Two of a toy quadcopter's four rotors turn clockwise, seen from above, and need this propeller: 600,000 a year. Each must lift 2.1 gf at about 42,000 rpm and 3.5 gf at 55,000 rpm. Measured from the motor's top face, the plain steel shaft is 0.7 mm across and ends at 5.1 mm, and the fixed housing round it reaches 1 mm. Neighbouring rotor axes are 22.6 mm apart, with equal propellers on them. It hits walls and furniture, and a child's fingers must be able to pull it off and push on a new one without tools.

The 22.6 mm spacing sets the size: a 21 mm propeller leaves 1.6 mm between discs. At 55,000 rpm its tips move at 60 m/s and strike things, so it is moulded in tough PA6.

Two cambered blades are widest, 3.8 mm seen from above, near half radius. Their pitch falls from about 28° at the root to 14° at the tip, since the tip moves faster. Thickness runs from 0.7 to 0.4 mm, enough for the mould to fill.

The hub is 2.5 mm across and 3.6 mm high and starts 0.6 mm above the housing. Its bore has two parts. The lower part is 0.75 mm and only guides the shaft. The top 1.3 mm is 0.68 mm, and 1.2 mm of that grips the shaft. A full-length grip would take nearly three times the pull. Removal force and the lift at both speeds are still to be tested.

The part in build123d (millimetres):

```python
"""Propeller A, upright on the shaft's axis; z = 0 lies 3.4 mm above the motor's top face."""

from functools import cache
from math import copysign
from build123d import *

SHAFT_D = 0.7
BLADE_ROWS = [(0.8, 0.75, 0.75, 0.7), (2.2, 1.05, 1.1, 0.66), (3.8, 1.5, 1.6, 0.62), (5.6, 1.8, 2, 0.58), (7.4, 1.75, 1.95, 0.54), (9, 1.45, 1.65, 0.5), (10, 1.05, 1.15, 0.46), (10.5, 0.55, 0.6, 0.4)]
ROOT_SLOPE, TIP_SLOPE, BLADE_LAND = 0.55, 0.25, 0.26
PROP_R = BLADE_ROWS[-1][0]
HUB_R = 1.25
HUB_UNDER = 1.8
HUB_OVER = 1.8
PROP_GRIP, PROP_LAND, PROP_RELIEF = 0.02, 1.3, 0.05  # only the top of the bore grips, so that fingers can change a propeller


def outline(corners, inset=0, plane=Plane.XY):
    """A polygon of anticlockwise corners (x, y, radius), drawn inset inside itself."""
    corners = [(*c, 0)[:3] for c in corners]
    points, radii = [], []
    for before, (x, y, r), after in zip(corners[-1:] + corners, corners, corners[1:] + corners[:1]):
        a, b = (Vector(x, y) - Vector(before[:2])).normalized(), (Vector(after[:2]) - Vector(x, y)).normalized()
        points.append(Vector(x, y) + Vector(-a.Y - b.Y, a.X + b.X) * (inset / (1 + a.dot(b))))
        radii.append(r and max(r - inset * copysign(1, a.cross(b).Z), 0.2))
    with BuildSketch(plane) as sketch:
        if any(radii):
            with BuildLine():
                FilletPolyline(*points, radius=radii, close=True)
            make_face()
        else:
            Polygon(*points, align=None)
    return sketch.sketch


def turned(*corners, arc=360):
    """A body of revolution about z from corners (radius, height, corner radius); a sector lies evenly about +x."""
    with BuildPart() as body:
        revolve(outline(corners, plane=Plane.XZ.rotated((0, 0, -arc / 2 if arc < 360 else 22.5))), Axis.Z, arc)
    return body.part


def blade_slope(r):
    return ROOT_SLOPE + (TIP_SLOPE - ROOT_SLOPE) * r / PROP_R


def blade_section(hand, r, ahead, behind, thick):
    """A cambered section at radius r; hand is 1 for a propeller that turns anticlockwise."""
    with BuildSketch(Plane.YZ.offset(r)) as section:
        at = lambda y, lift: (hand * y, y * blade_slope(r) + lift)
        land, middle = BLADE_LAND / 2, (ahead - behind) / 2
        with BuildLine():
            ThreePointArc(at(ahead, land), at(middle, thick - land + 0.02), at(-behind, land))
            Polyline(at(-behind, land), at(-behind, -land), at(ahead, -land), at(ahead, land))
        make_face()
    return section.sketch


def propeller(hand):
    with BuildPart() as prop:
        blade = loft([blade_section(hand, *row) for row in BLADE_ROWS], mode=Mode.PRIVATE)
        add(turned((0, -HUB_UNDER), (HUB_R - 0.2, -HUB_UNDER), (HUB_R, -0.9), (HUB_R, HUB_OVER, 0.7), (0, HUB_OVER)))
        with PolarLocations(0, 2):
            add(blade)
        add(hub_bore(), mode=Mode.SUBTRACT)
    return prop.part


def hub_bore():
    """It narrows upward: lead-in, a guide that just clears the shaft, and the land that grips."""
    bore, guide, land = (SHAFT_D - PROP_GRIP) / 2, (SHAFT_D + PROP_RELIEF) / 2, HUB_OVER - PROP_LAND
    return turned((0, -HUB_UNDER), (guide + 0.15, -HUB_UNDER), (guide, 0.3 - HUB_UNDER), (guide, land - 0.2), (bore, land), (bore, HUB_OVER), (0, HUB_OVER))


@cache
def make_propeller_a():
    return propeller(-1)


result = make_propeller_a()
```
